A 4 t grab hangs from this part, which stands inside its power box. Measure from the centre of the box floor's top.

The load comes in at a 40 mm pin, 558 mm up, running front to back in a hardened bush, 50 mm outside and 40 mm long. The fork that holds the pin has a slot 42 mm wide, closed 50 mm above the pin, with 4 mm root radii. The grab may swing 18 degrees each way and must then stop against the fork. With the hoisting factor the pull is 63 kN. Hoisted off a slope of 30 degrees, the grab hangs on one rope that pulls with 24 kN and leans 30 degrees from the frame's upright, to the front or back; its line passes 949 mm up, 68 mm off the centre line on the side away from its lean.

It leaves through two steel pads, 25 mm high, from 90 to 220 mm left and right. Screw heads of 30 mm stand on them at 119 mm out, 38.6 mm before and behind the centre line. Ten hoses come up through a 150 mm hole in the middle and lead off to the back below 220 mm. The roof lies at 499 mm, and the eye comes up through a slot in it, 100 mm wide and 44 mm from front to back. 40 a year.

The load has to pass round the hoses, so the frame is an arch: one upright plate with two feet and an eye. A single 40 mm plate of S690QL, plasma-cut, needs no joints of its own above the feet. It fits the 42 mm slot and the bush's length, and clears the screw heads by 3.6 mm on each face.

The arch opens to 300 mm high, above the hoses' crossing. The feet are 80 mm wide, with a bevel of 18 mm on both faces so that they weld through to the pads.

The eye is 96 mm wide round a 50 mm bore, finish-bored to suit the bush. In a straight pull the legs bend most: 31.5 kN × 81 mm on a 61 × 40 mm section is about 100 MPa. Two shoulders on top slope at 18 degrees, 50 mm from the pin, so each lies flat on the slot's end when the swing stops. Their edges are chamfered by 4 mm to clear the slot's root radii.

Off the slope the plate bends the weak way: 12 kN × 924 mm + 20.8 kN × 68 mm is 12.5 kN m at the pads, which puts about 290 MPa on two feet of 80 × 40 mm. S355 of this thickness yields at 345 MPa, a factor of 1.2 where lifting gear wants 1.5, and the fork's slot has no room for a thicker plate. So the plate is S690QL, which yields at 690 MPa, a factor of over 2.3; it is preheated to some 150 °C for welding. The weld metal in the feet's bevels bears the same 290 MPa, so they are welded with a wire that yields at 460 MPa, a factor of 1.6. The foot welds are topped with a fillet of 4 mm leg on each face, which clears the screw heads by 3 mm and brings the stress at the pads down to about 205 MPa, a factor of 1.7 on their S355. The stronger steel is no stiffer, and the eye leans some 7 mm at the roof, where the slot leaves 2 mm. The roof's designer is therefore asked for a slot that measures 60 mm from front to back, not 44, which leaves 3 mm beside the leaning eye.

The part in build123d (millimetres):

```python
"""Lifting frame, of S690QL plate, drawn lying flat: y is up from the top of the box floor, and z runs from the back face, 20 behind the centre, to the front face."""

import math
from collections import namedtuple
from build123d import *

HINGE_Z = 577
HEAD_Z = HINGE_Z + 825
SWING_Z, SWING = HEAD_Z + 683, 18  # pin of the lifting eye; its swing each way
LUG_T = 25
HEAD_UP = 60
BOX_H = 499
FLOOR_T = 15
FRAME_T, FRAME_EYE, FRAME_FOOT, FRAME_ARCH, FRAME_KNEE = 40, 48, (130, 210), (230, 70), 60  # plate; half the eye's width; feet from and to; height of the arch's centre and its radius; top of the feet's upright sides
FRAME_SHOULDER, FRAME_BEVEL = 12, 18  # from the pin to where the eye's stop faces begin; K bevel of the feet
SOLE_T = 25
Bush = namedtuple("Bush", "bore outside long flange")  # a flange of 0 means none
SWING_BUSH = Bush(40, 50, 40, 0)  # hardened tension bush, DIN 1498: its edges bear when the pull leans to the front or back
FORK_CROWN = 50
FORK_ROOT = 4


def polar(r, angle, at=(0, 0)):
    return (at[0] + r * math.cos(math.radians(angle)), at[1] + r * math.sin(math.radians(angle)))


UP = (0, 0, 1)
ON_END = (Align.CENTER, Align.CENTER, Align.MIN)
CUT = Mode.SUBTRACT


def drum(d, z0, z1, mode=Mode.ADD):
    with Locations((0, 0, min(z0, z1))):
        Cylinder(d / 2, abs(z1 - z0), align=ON_END, mode=mode)


HEAD_TOP = HEAD_Z + HEAD_UP + LUG_T
FLOOR_Z = HEAD_TOP + LUG_T + FLOOR_T
FRAME_PIN = SWING_Z - FLOOR_Z
STOP_FACE = [polar(along, -SWING, polar(FORK_CROWN, 90 - SWING, (0, FRAME_PIN)))  # lies flat on the fork's crown at the end of the swing
             for along in (FRAME_SHOULDER, (FRAME_EYE - FORK_CROWN * math.sin(math.radians(SWING))) / math.cos(math.radians(SWING)))]
FRAME_GABLE = [*STOP_FACE[::-1], *[(-x, z) for x, z in STOP_FACE]]


def lifting_frame_blank():
    """An arch that carries the load round the hoses, from the sole plates to the eye."""
    inner, outer = FRAME_FOOT
    with BuildSketch(mode=Mode.PRIVATE) as blank:
        with BuildLine():
            eye = Polyline(FRAME_GABLE)
            arch = CenterArc((0, FRAME_ARCH[0]), FRAME_ARCH[1], 22, 136)
            for side, end in ((1, 0), (-1, 1)):
                Polyline(eye @ end, (side * FRAME_EYE, BOX_H - FRAME_T), (side * outer, FRAME_KNEE), (side * outer, SOLE_T),
                         (side * inner, SOLE_T), (side * inner, FRAME_KNEE), arch @ end)
        make_face()
    return blank.sketch


with BuildPart() as plate:
    extrude(lifting_frame_blank(), amount=FRAME_T, dir=UP)
    chamfer(plate.edges().filter_by(Axis.X).group_by(Axis.Y)[0], FRAME_BEVEL)  # welded with wire of 460 MPa yield, and topped with a fillet of 4 leg on each face
    chamfer(plate.edges().filter_by(Plane.XY).filter_by_position(Axis.Y, STOP_FACE[1][1], 2 * FRAME_PIN), FORK_ROOT)  # clears the root of the fork's slot
    with Locations((0, FRAME_PIN)):
        drum(SWING_BUSH.outside, 0, FRAME_T, CUT)

result = plate.part
```
